Two linear actuators raise and tilt the working head of a concrete screed robot. Each hangs by its tail eye from a pin between two of these lugs, on the rear face of a 50 mm square frame tube.

Requirements:
- Pin: 12 mm, its axis 27 mm behind the tube's face and 7 mm above the tube's middle.
- The tube's corners are rounded to 4.5 mm.
- The actuator's eye is 24 mm wide with a 13 mm radius. Its gearbox, 52 mm wide, begins 24 mm from the pin's axis and swings with the actuator.
- The screw holds up to 10 kN, push or pull, shared by the two lugs. It acts between 10° and 60° below the horizontal, rearward.
- Outdoors, in splashing slurry.
- 400 a year.

Each lug takes 5 kN at the pin. At 60° the upright part of it, 4.3 kN, bends the root over 27 mm: 117 N·m.

I cut the lug from 8 mm S235 plate by laser. The root is 41 mm high, which uses practically all of the flat between the tube's rounded corners. With the rearward pull, which acts 6.5 mm above the root's middle, the stress there comes to about 67 MPa. Round the pin the radius is 14 mm, which leaves 8 mm of steel beside the hole, or 39 MPa in straight pull. It also stays 10 mm clear of the gearbox as that swings. Straight edges run from this round to the root, so the plate deepens as the moment grows.

A laser-cut hole isn't true enough for a pin, and welding moves the lugs. The 12 mm hole is therefore reamed through both lugs together afterwards. Half-millimetre chamfers at its mouths lead the pin in.

CAD program (FreeCAD, mm):

```python
"""Actuator lug, lying flat: the origin is on the pin's axis, +x runs forward to the tube's face, and +y is up."""

import math
import FreeCAD as App
import Part
from FreeCAD import Vector

LEAD_IN = 0.5
SILL = 50
ROOF_Z = 818
COVER_PAD = (25, 10)
HEADER_Z = ROOF_Z - COVER_PAD[1] - SILL / 2
LUG_T = 8
LUG_REACH = 27
SMALL_LUG_R = 14
PIN_D = 12
ANCHOR_Z = 790


def taut(*rounds):
    """The shape inside a string drawn anticlockwise round circles (x, y, radius)."""
    runs = []
    for (x0, y0, r0), (x1, y1, r1) in zip(rounds, rounds[1:] + rounds[:1]):
        turn = math.atan2(y1 - y0, x1 - x0) - math.acos((r0 - r1) / math.hypot(x1 - x0, y1 - y0))
        out = Vector(math.cos(turn), math.sin(turn), 0)
        runs.append((turn, Vector(x0, y0, 0) + out * r0, Vector(x1, y1, 0) + out * r1))
    edges = []
    for (turn, start, end), (next_turn, onward, _), (x, y, r) in zip(
        runs, runs[1:] + runs[:1], rounds[1:] + rounds[:1]
    ):
        edges.append(Part.LineSegment(start, end).toShape())
        if (onward - end).Length > 1e-6:
            middle = turn + (next_turn - turn) % (2 * math.pi) / 2
            via = Vector(x + r * math.cos(middle), y + r * math.sin(middle), 0)
            edges.append(Part.Arc(end, via, onward).toShape())
    return Part.Face(Part.Wire(edges))


def holed_plate(shape, d, thickness, points=((0, 0),)):
    plate = shape.extrude(Vector(0, 0, thickness))
    for x, y in points:
        plate = plate.cut(Part.makeCylinder(d / 2, thickness, Vector(x, y, 0)))
    return plate


def pinned_plate(shape, d, thickness=LUG_T, pins=((0, 0),)):
    """A plate with reamed pin holes, chamfered at both mouths."""
    plate = holed_plate(shape, d, thickness, pins)
    mouths = [e for e in plate.Edges if isinstance(e.Curve, Part.Circle) and e.isClosed()]
    return plate.makeChamfer(LEAD_IN, mouths)


low, top = HEADER_Z - 20 - ANCHOR_Z, HEADER_Z + 21 - ANCHOR_Z

result = pinned_plate(taut((0, 0, SMALL_LUG_R), (LUG_REACH, low, 0), (LUG_REACH, top, 0)), PIN_D)
Part.show(result)
```
